A prosthetic forearm carries a lithium pack that must neither rattle nor take knocks straight from the hard shell. A soft piece is needed for each end of the pack, 600 a year. One design has to serve both ends.

- Pack: 18.5 x 36.5 mm with 9 mm corner radii, 70 mm long, 95 g.
- Its two-core lead leaves the rear end on the long centre line, 12 mm from the middle.
- Seats in the forearm: 21.5 x 39.5 mm, corner radius 10.5 mm. The front seat is 9 mm deep and has a stop; the rear one is an open band, 2 to 9 mm in front of the stud face given below.
- A 12 mm stud presses on the rear end, 5 mm from the middle on the side away from the lead. From stop to stud face there are 72.5 mm.
- The pack is changed by hand, from the rear.
- Warmth from the cells, and sweat.

Pack and seats leave 1.5 mm all round, so the boot is a cup with a 1.5 mm wall. It has to stretch over the pack by hand and stay soft when warm, which suits silicone. It is pressed over a core and stripped off it.

The end is also 1.5 mm thick. Two ends and the pack make 73 mm in a space of 72.5 mm, so the stud squeezes the rubber by 0.5 mm in all. That takes up the rattle without pressing hard on the cells.

The cup is 8 mm deep, enough to fill the seats and stay on while the pack slides in. A 6 mm hole, 12 mm from the middle, lets the lead out. The stud reaches to 1 mm past the middle on that side and the hole starts at 9 mm, so the stud bears on whole rubber. At the front end the hole is idle, but one mould then makes both boots.

The part in FreeCAD (millimetres):

```python
"""Battery boot. A soft cup on each end of the pack."""

import math

import FreeCAD as App
import Part
from FreeCAD import Vector

BATTERY = (70, 18.5, 36.5)
BOOT_WALL = 1.5
BOOT_DEPTH = 8
PACK_LEAD_Z = 12


def rounded_block(x, length, width, height, radius):
    """A block along +x from x, its four long edges rounded."""
    y, z = width / 2, height / 2
    a, b = y - radius, z - radius
    m = radius * math.sqrt(0.5)
    edges = [
        Part.LineSegment(Vector(x, -a, -z), Vector(x, a, -z)).toShape(),
        Part.Arc(Vector(x, a, -z), Vector(x, a + m, -b - m), Vector(x, y, -b)).toShape(),
        Part.LineSegment(Vector(x, y, -b), Vector(x, y, b)).toShape(),
        Part.Arc(Vector(x, y, b), Vector(x, a + m, b + m), Vector(x, a, z)).toShape(),
        Part.LineSegment(Vector(x, a, z), Vector(x, -a, z)).toShape(),
        Part.Arc(Vector(x, -a, z), Vector(x, -a - m, b + m), Vector(x, -y, b)).toShape(),
        Part.LineSegment(Vector(x, -y, b), Vector(x, -y, -b)).toShape(),
        Part.Arc(Vector(x, -y, -b), Vector(x, -a - m, -b - m), Vector(x, -a, -z)).toShape(),
    ]
    return Part.Face(Part.Wire(edges)).extrude(Vector(length, 0, 0))


boot = rounded_block(-BOOT_WALL, BOOT_WALL + BOOT_DEPTH,
                     BATTERY[1] + 2 * BOOT_WALL, BATTERY[2] + 2 * BOOT_WALL, 9 + BOOT_WALL)
boot = boot.cut(rounded_block(0, BOOT_DEPTH, BATTERY[1], BATTERY[2], 9))
boot = boot.cut(Part.makeCylinder(3, BOOT_WALL + BOOT_DEPTH,
                                  Vector(-BOOT_WALL, 0, PACK_LEAD_Z), Vector(1, 0, 0)))

result = boot
Part.show(result)
```
